- The job: a clenched right hand for a small flying robot figure. It is fixed and grips nothing.
- It hangs from the forearm, whose two high-impact polystyrene halves close round it. Their seat is an upright bore of 3.46 mm, from 1.5 mm below the wrist's datum level to 6.3 mm above it. The halves are hollow, so the bore runs only through ribs 0.9 mm thick: two in both halves, 3.6 and 5.8 mm above the datum, and one in the rear half, 0.7 mm below it.
- The forearm ends 3 mm below the datum. The wrist enters it through a notch in the front half, 5.8 mm wide at the forearm's end and reaching 3 mm above the datum, and a shallow one in the rear half.
- The back of the hand faces outward, turned 19° toward the front. The palm faces the thigh and is hardly seen.
- It must be as light as it can be, since the toy lifts only its own 34 g.
- It has to stay on in a fall of 1.5 m.
- The mould opens in one straight line.
- Needed: 200,000 a year.

Only the back of this hand is seen, so I leave the palm open. The fist becomes a shell that draws off a plain core, with walls of about 0.8 mm, and three of the fingers are hollow too.

The material is HIPS, the same as the forearm, so one solvent cement bonds the two.

A round peg, 3.4 mm across and 7.8 mm long, fits the forearm's seat with 0.03 mm a side for cement. The cement takes hold only at the ribs, on about 19 mm² round the two upper ones. The wrist's open face lies in the plane of the peg's axis, so half the peg stands proud of it. The wrist is solid over its top 2 mm, where the peg takes root; a thin wall there would be the first thing to tear in a fall.

The fingers slant by 24° and are built from short lengths between the joints, each with its own draft, so the knuckles show and still leave the mould.

The part in build123d (millimetres):

```python
"""Right fist."""

import math
from bisect import bisect
from functools import cache
from itertools import accumulate
from build123d import *

FRONT = -1
LIMB_WALL = 0.8
DRAFT = 1
WRIST_Z = 41
WRIST_PEG_D = 3.4
WRIST_PEG_FOOT = 39.5
WRIST_PEG_TOP = 47.3
PALM = 1.8
FIST = [(-16.8, -8.6, -4.8, 3, 0, 2.4), (-15.2, -10, -2.8, 4.4, 0, 2.5), (-12, -10.6, -0.6, 5.9, 0, 2.6), (-8, -10.2, 2, 6.9, 0, 2.8), (-5, -8.8, 3, 6.7, 0, 2.8), (-3.4, -7.2, 1.6, 5.6, 0, 2.6)]
WRIST = [(-6, -7, 1, 5.4, 0, 3.4), (-2.5, -6.6, 1.2, 5.8, 0, 3.4), (0.5, -6.1, 1, 5.5, 0, 3.4), (2.4, -4.8, 0.2, 4.2, 0, 3)]
WRIST_CORE = [(-7, -5.9, -1.2, 4.2, 0, 3), (-3, -5.8, -1.6, 4.8, 0, 3), (0.3, -5.2, -2.4, 4.4, 0, 3)]
PALM_LINE = [(0.3, -30), (0.3, -4.4), (PALM, -2.6), (PALM, 20)]  # height and z of the open side
FINGER_SLANT, FINGER_W = 24, 3.5
FINGERS = [(-6.5, [(-7.4, 5.4), (-11.2, 5.2), (-15, 4)]), (-4.2, [(-6.6, 7.2), (-11, 7.2), (-15, 6.1), (-19, 4)]), (-1.2, [(-6, 7.5), (-10.8, 7.4), (-14.9, 6.3), (-19.2, 4.1)]), (1.8, [(-5.2, 7.1), (-9.8, 7), (-13.8, 5.8), (-17.4, 3.9)]), (4.2, [(-3.6, 5.4), (-8, 5.2)])]


def profile(rows, count=120):
    """Rows at even steps, on curves that pass through the given ones and never overshoot them."""
    steps = [math.hypot(b[0] - a[0], max(abs(v - u) for u, v in zip(a[1:5], b[1:5]))) for a, b in zip(rows, rows[1:])]
    rates = [[(v - u) / h for u, v in zip(a, b)] for a, b, h in zip(rows, rows[1:], steps)]
    slopes = [rates[0], *([2 * p * q / (p + q) if p * q > 0 else 0 for p, q in zip(a, b)] for a, b in zip(rates, rates[1:])), rates[-1]]
    run, out = [0, *accumulate(steps)], []
    for i in range(count + 1):
        k = min(bisect(run, run[-1] * i / count), len(steps)) - 1
        t, h = (run[-1] * i / count - run[k]) / steps[k], steps[k]
        out.append([(1 + 2 * t) * (1 - t) ** 2 * a + t * (1 - t) ** 2 * h * p + t * t * (3 - 2 * t) * b + t * t * (t - 1) * h * q for a, b, p, q in zip(rows[k], rows[k + 1], slopes[k], slopes[k + 1])])
    return out


def arch(z, x0, x1, depth, fullness, side, tilt, skew):
    """Half a section: it leaves the parting face with draft and rises to its depth."""
    lean, points = min(depth * math.tan(math.radians(2 * DRAFT)), (x1 - x0) / 6), []
    for k in range(13):
        c, s = math.cos(k * math.pi / 12), math.sin(k * math.pi / 12) if 0 < k < 12 else 0
        size = (abs(c) ** fullness + s ** fullness) ** (1 / fullness)
        c, s = c / size, s / size
        points.append(Vector((x0 + x1) / 2 + ((x1 - x0) / 2 - lean * s) * (c + skew * (1 - c * c)), side * depth * s, z + tilt * depth * s))
    ways = [Vector(-lean, way * side * depth, way * tilt * depth) * (math.pi / 12) for way in (1, -1)]
    return Edge.make_spline(points, ways, parameters=list(range(13)), scale=False)


def inner_fullness(fullness, outer, inner):
    """A room is squarer than its body, so that the wall is no thicker in the corners; each is given by half width and depth."""
    (a, b), (c, d) = outer, inner
    corner = (2 * a * b * 2 ** (-1 / fullness) - math.hypot((a - c) * b, (b - d) * a)) / (c * b + d * a)
    return min(max(fullness, -math.log(2) / math.log(min(corner, 0.9))), 1.2 * fullness)


def body(rows, side, wall=0, ends=(DRAFT, DRAFT), skew=0):
    """The half of a sculpted body on that side of y = 0; with wall, the room inside it, or, if negative, the body grown so much. ends: the slope of its foot and top."""
    fine, depth = profile(rows), 3 if side == FRONT else 4
    low, high, arches = fine[0][0], fine[-1][0], []
    for row in fine[::10]:
        share = (row[0] - low) / (high - low)
        z, sizes = row[0] + wall * (1 - 2 * share), [-row[1], row[2], row[depth]]
        if wall:
            near = [(r, math.sqrt(max(wall ** 2 - (r[0] - z) ** 2, 0))) for r in fine if abs(r[0] - z) <= abs(wall) + 1e-6]
            sizes = [min(way * r[i] - d for r, d in near) if wall > 0 else max(way * r[i] + d for r, d in near) for i, way in ((1, -1), (2, 1), (depth, 1))]
        tilt = math.tan(math.radians(ends[0])) * (1 - share) - math.tan(math.radians(ends[1])) * share
        half = (sizes[0] + sizes[1]) / 2
        fullness = inner_fullness(row[5], (half + wall, sizes[2] + wall), (half, sizes[2])) if wall > 0 else row[5]
        arches.append(arch(z, -sizes[0], sizes[1], sizes[2], fullness, side, tilt, skew))
    hide = Shell.make_loft([Wire([a]) for a in arches]).faces()[0]
    rails, mouths = [[e for e in hide.edges() if (abs((e @ 0.5).Y) < 1e-3) == flat] for flat in (True, False)]
    chords = [Edge.make_line(e @ 0, e @ 1) for e in mouths]
    return Solid(Shell([hide, Face(Wire(rails + chords)), *(Face(Wire([e, c])) for e, c in zip(mouths, chords))]))


def open_side(line, reach=40):
    """All that lies behind a curved rim, given as (height, z)."""
    points = [(-reach, -h, z) for h, z in line] + [(-reach, reach, line[-1][1]), (-reach, reach, line[0][1])]
    return Solid.extrude(Face(Wire.make_polygon(points)), (2 * reach, 0, 0))


def wrist_peg():
    return Solid.make_cylinder(WRIST_PEG_D / 2, WRIST_PEG_TOP - WRIST_PEG_FOOT, Plane((0, -PALM, WRIST_PEG_FOOT - WRIST_Z)))


def knuckle(x, upper, lower):
    """One length of a finger, between two joints."""
    (z1, h1), (z0, h0), r = upper, lower, FINGER_W / 2
    rows = [(z0 - 0.3, x - r + 0.7, x + r - 0.7, h0 - 0.9, 0, 3), (z0 + 0.9, x - r, x + r, h0 + 0.3 * (h1 - h0) + 0.2, 0, 3.4), (z1 - 0.9, x - r, x + r, h1 + 0.1, 0, 3.4), (z1 + 0.3, x - r + 0.6, x + r - 0.6, h1 - 0.7, 0, 3)]
    return body(rows, FRONT).rotate(Axis.Y, FINGER_SLANT)


@cache
def fist_skin():
    with BuildPart() as fist:
        add(body(FIST, FRONT))
        add(body(WRIST, FRONT))
        for x, joints in FINGERS:
            add([knuckle(x, upper, lower) for upper, lower in zip(joints, joints[1:])])
    return fist.part


@cache
def fist_room():
    """The hollows of palm, wrist and fingers."""
    with BuildPart() as room:
        add(body(FIST, FRONT, LIMB_WALL))
        add(body(WRIST_CORE, FRONT))
        r = FINGER_W / 2 - LIMB_WALL
        for x, joints in FINGERS[1:4]:
            ends = [(joints[-1][0] + 0.9, joints[-1][1] + 0.1), *joints[-2:0:-1], (joints[0][0] - 0.9, joints[0][1] - 0.2)]
            add(body([(z, x - r, x + r, h - LIMB_WALL - 0.3, 0, 3) for z, h in ends], FRONT).rotate(Axis.Y, FINGER_SLANT))
    return room.part


@cache
def make_left_fist():
    with BuildPart() as fist:
        add(fist_skin())
        add(fist_room(), mode=Mode.SUBTRACT)
        add(open_side(PALM_LINE), mode=Mode.SUBTRACT)
        add(wrist_peg())
    return fist.part


part = make_left_fist()
about = Plane.YZ

with BuildPart() as twin:
    mirror(part, about=about)

result = twin.part
```
